The low base of a desktop food printer has a folded cover, open at both sides. This part closes one side for good, flush with the cover's edge. Sizes in mm; y from the column fronts, z from the table.
- The cover is 1.2 thick. Its outside runs from y −90 to 290 and from z 6 up to 56, with an outer radius of 11.2 at the foot and top of the nose and a lip under it to y −71.
- M3 screws hold the side to brackets inside: y −78, −51, 177 and 204, each at z 18 and 38.
- The floor passes out through the side from y 22 to 147.7, up to z 7.9.
- Cables cross at y 104 to 131, up to z 22.
- For service the base shell moves 16 forward, then 17 up, then forward, with floor and cables in place.
- 800 a year.

The way off decides the openings. A notch that only fitted the floor would catch on it as the shell moves forward, so it runs from y 21 to 164.9, which is the floor's width plus the 16 mm shift and about 1 mm at each end. The cable notch gets the same 16 mm and spans y 104 to 147. Both are open at the bottom, so the shell can then rise clear of floor and cables. The cable notch reaches up to z 30, 8 mm above the bundle, with 3 mm corners.

The piece is a flat laser blank of 1.2 mm steel, like the cover's sheet, so the two weld evenly and can be ground flush. Its outline follows the inside of the cover, with 10.2 mm radii at the nose, and steps up by a sheet's thickness over the lip. Eight holes of 3.4 mm take the M3 screws. The cut edges are broken by 0.2 mm, and the weld fills that along the seams.

The part in build123d (millimetres):

```python
"""Base side."""

import math
from build123d import *

SKIN = 1.21
PLATE = 1.9
M3_CLEAR = 3.4
CORNER = 3
EDGE_BREAK = 0.2  # on the cut edges, brushed by hand; the welds fill it along the seams
UNDERSIDE = 6
FRAME_Y = 146
FRAME_BACK = FRAME_Y + PLATE
CURL_R = 10 + SKIN
CURL = 19  # the lip under each rounded foot, long enough to lie on the brake's die
PORTAL_PLAY = 3  # from the lip under each column to the floor's front edge
SLOT_Y = (104, 131)
BASE_TOP = 56
NOSE_Y = -90
BASE_END = 290
NOSE_SCREW_Y, NOSE_SCREW_Z = (-78, -51), (18, 38)
FLOOR_TOP = UNDERSIDE + PLATE
WING_Y, TOE_Y = CURL + PORTAL_PLAY, NOSE_Y + CURL + 0.5  # the floor's front edges, in the columns and in the nose
BASE_SHIFT = 16
NOTCH_TOP = 30
AXIS_Y = 63  # the nozzle, and the middle of the bed's travel


def span(x0, x1, y0, y1, radius=0):
    """A rectangle between its edges."""
    with BuildSketch() as face:
        with Locations(((x0 + x1) / 2, (y0 + y1) / 2)):
            Rectangle(abs(x1 - x0), abs(y1 - y0))
        if radius:
            fillet(face.vertices(), radius)
    return face.sketch


def outline(*corners):
    """A polygon; a corner with a third number is rounded to that radius."""
    with BuildSketch() as face:
        with BuildLine():
            Polyline(*[c[:2] for c in corners], close=True)
        make_face()
        for x, y, radius in (c for c in corners if len(c) == 3):
            fillet(face.vertices().sort_by_distance((x, y, 0))[0], radius)
    return face.sketch


def cut_edges(sheet, thick, above=-math.inf, below=math.inf):
    """The square edges along a sheet's outline and openings, between two heights; the round screw holes stay sharp."""
    rims = [(face, face.edges()) for face in sheet.faces()]

    def square(edge):
        one, other = (face.normal_at(edge @ 0.5) for face, rim in rims if edge in rim)
        return abs(one.dot(other)) < 0.01

    return [e for e in sheet.edges() if above < e.center().Z < below and not e.is_closed and not math.isclose(e.length, thick, abs_tol=0.001) and square(e)]


BASE_SCREWS = [(y, z) for front in NOSE_SCREW_Y for y in (front, 2 * AXIS_Y - front) for z in NOSE_SCREW_Z]
edge = EDGE_BREAK

nose, top, r = NOSE_Y + SKIN, BASE_TOP - SKIN, CURL_R - SKIN + 0.2
with BuildPart() as side:
    with BuildSketch(Plane.YZ):
        add(outline((nose, UNDERSIDE + SKIN, r), (TOE_Y, UNDERSIDE + SKIN), (TOE_Y, UNDERSIDE), (BASE_END, UNDERSIDE), (BASE_END, top), (nose, top, r)))
        add(span(WING_Y - 1, FRAME_BACK + BASE_SHIFT + 1, 0, FLOOR_TOP + 0.2), mode=Mode.SUBTRACT)  # clears the floor's wing
        add(span(SLOT_Y[0], SLOT_Y[1] + BASE_SHIFT, 0, NOTCH_TOP, CORNER), mode=Mode.SUBTRACT)
        with Locations(*BASE_SCREWS):
            Circle(M3_CLEAR / 2, mode=Mode.SUBTRACT)
    extrude(amount=SKIN / 2, both=True)
    if edge:
        chamfer(cut_edges(side.part, SKIN), edge)

result = side.part
```
